At the end of each drone arm this part joins the motor to a 30 mm tube and houses the speed controller, which sheds 13 W. Take the point where the rotor's axis meets the tube's as datum, x outward and z toward the motor: the tube ends at x = 6, a clamp half below is drawn up by M3 screws at x = -22 and 3, y = ±18, and the 68 mm motor base has four M3 screws on a 28.5 mm radius, 60° from x, over a 1 mm lid, which has two M3 screws of its own at x = -49, y = ±15.5. The tip lamp's lens is glued into the mount's outer end at x = 28, in line with the tube, by a spigot 29.9 mm across and 5 mm long. The controller measures 70 × 38 × 18 mm, needs a 0.5 mm thermal pad under it and takes its plugs from below between x = 9 and 23, up to 15.6 mm wide. The rotor pulls with 116 N and twists with 3.3 N·m; 800 mounts are needed a year, for outdoor use.

Heat and stiffness both ask for aluminium, and 6061-T6 is milled from two sides: the controller's pocket from above, the tube's saddle from below.

The height adds up from the tube. The pocket's floor is at 16.5 mm, which leaves 1.5 mm of metal over the tube. Pad and controller reach 35 mm, and the top face at 36 mm keeps 1 mm free under the lid. Heat passes through the floor into the mount, which stands in the propeller's airflow.

Walls are 1.6 mm, with about 0.4 mm beside the controller. The pocket's 5.5 mm corner radii admit a 10 mm cutter. A 16 × 24 mm window beyond the tube's end lets the plugs in.

Only the motor screws need width, so 4 mm thick wings reach out to ±29 mm there and the box stays 42 mm wide. The saddle holds 34 mm of tube; 3.3 N·m makes about 100 N at each end of that.

CAD program (build123d, mm):

```python
"""Motor mount."""

from functools import cache
from math import cos, hypot, radians, sin, tan
from build123d import *

CLEAR = {3: 3.4, 4: 4.5, 5: 5.5}
PITCH = {3: 0.5, 4: 0.7, 5: 0.8, 6: 1}
TUBE_D = 30
MOUNT_X, MOUNT_W, MOUNT_H, MOUNT_WALL, BOX_Z, BOX_FLOOR = (-54, 28), 42, 36, 1.6, 14.5, 16.5
SADDLE_X, SPLIT, WING, WING_T = -28, 0.5, (19, 29), 4
CLAMP_SCREWS = [(x, y) for x in (-22, 3) for y in (-18, 18)]
CLAMP_WALL = 1.8
LID_SCREWS = [(-49, -15.5), (-49, 15.5)]
WIRE_WINDOW = (16, 24, 5.5)
WIRE_WINDOW_X = 15
BASE_SCREW_R = 28.5
BASE_SCREWS = [(BASE_SCREW_R * cos(radians(a)), BASE_SCREW_R * sin(radians(a))) for a in (60, 120, 240, 300)]
OVER = Rot(180, 0, 0)


def outline(*corners):
    """A polygon through (x, y) or (x, y, corner radius)."""
    with BuildSketch() as shape:
        Polygon(*[c[:2] for c in corners], align=None)
        for radius in sorted({c[2] for c in corners if len(c) > 2}):
            at = [c for c in corners if c[2:] == (radius,)]
            fillet([v for v in shape.vertices() if any(hypot(v.X - c[0], v.Y - c[1]) < 0.001 for c in at)], radius)
    return shape.sketch


def about_x(half):
    """The corners of a shape that is symmetric about X, from those on its +Y side."""
    return half + [(c[0], -c[1], *c[2:]) for c in half[::-1]]


def section_rz(points):
    """The half section of a round piece, from (radius, z) or (radius, z, corner radius)."""
    with BuildSketch(Plane.XZ) as half:
        add(outline(*points))
    return half.sketch


def blind_thread(d, depth):
    """Section of a tapped hole that goes down from z = 0, with its deeper core hole and drill point."""
    core, deep = (d - PITCH[d]) / 2, depth + 2.5 * PITCH[d]
    return [(0, 0), (d / 2, 0), (d / 2, -depth), (core, -depth), (core, -deep), (0, -deep - core * tan(radians(20)))]


@cache
def tapped_hole(d, depth):
    with BuildPart() as hole:
        revolve(section_rz(blind_thread(d, depth)), Axis.Z)
    return hole.part


def mount_box():
    return outline(*about_x([(MOUNT_X[1], MOUNT_W / 2, 4), (MOUNT_X[0], MOUNT_W / 2, 3)]))


def mount_top():
    w = MOUNT_W / 2
    return outline(*about_x([(MOUNT_X[1], w, 4), (WING[0] - 1, WING[1], 4), (1 - WING[0], WING[1], 4), (-WING[0] - 7, w, 8.5), (MOUNT_X[0], w, 3)]))


def mount_saddle():
    w, slim = MOUNT_W / 2, TUBE_D / 2 + CLAMP_WALL
    return outline(*about_x([(MOUNT_X[1], slim, 1), (16, slim, 8.5), (8, w, 3), (SADDLE_X, w, 2)]))


def mount_pocket():
    w, boss_x, boss_y = MOUNT_W / 2 - MOUNT_WALL, LID_SCREWS[1][0] + 4.5, LID_SCREWS[1][1] - 4.5
    return outline(*about_x([(MOUNT_X[1] - MOUNT_WALL, w, 5.5), (boss_x, w, 5.5), (boss_x, boss_y, 2), (MOUNT_X[0] + MOUNT_WALL, boss_y, 5.5)]))


CLAMP_THREAD, LID_THREAD = 8.5, 6

with BuildPart() as mount:
    extrude(Plane.XY.offset(MOUNT_H) * mount_top(), -WING_T)
    extrude(Plane.XY.offset(BOX_Z) * mount_box(), MOUNT_H - WING_T - BOX_Z)
    extrude(Plane.XY.offset(SPLIT) * mount_saddle(), BOX_Z - SPLIT)
    Cylinder(TUBE_D / 2, 200, rotation=(0, 90, 0), mode=Mode.SUBTRACT)
    extrude(Plane.XY.offset(BOX_FLOOR) * mount_pocket(), MOUNT_H, mode=Mode.SUBTRACT)
    with BuildSketch():
        with Locations((WIRE_WINDOW_X, 0)):
            RectangleRounded(*WIRE_WINDOW)
    extrude(amount=MOUNT_H, mode=Mode.SUBTRACT)
    with Locations(*[(x, y, MOUNT_H) for x, y in BASE_SCREWS]):
        Hole(CLEAR[3] / 2)
    with Locations(*[(x, y, MOUNT_H) for x, y in LID_SCREWS]):
        add(tapped_hole(3, LID_THREAD), mode=Mode.SUBTRACT)
    with Locations(*[Pos(x, y, SPLIT) * OVER for x, y in CLAMP_SCREWS]):
        add(tapped_hole(3, CLAMP_THREAD), mode=Mode.SUBTRACT)

result = mount.part
```
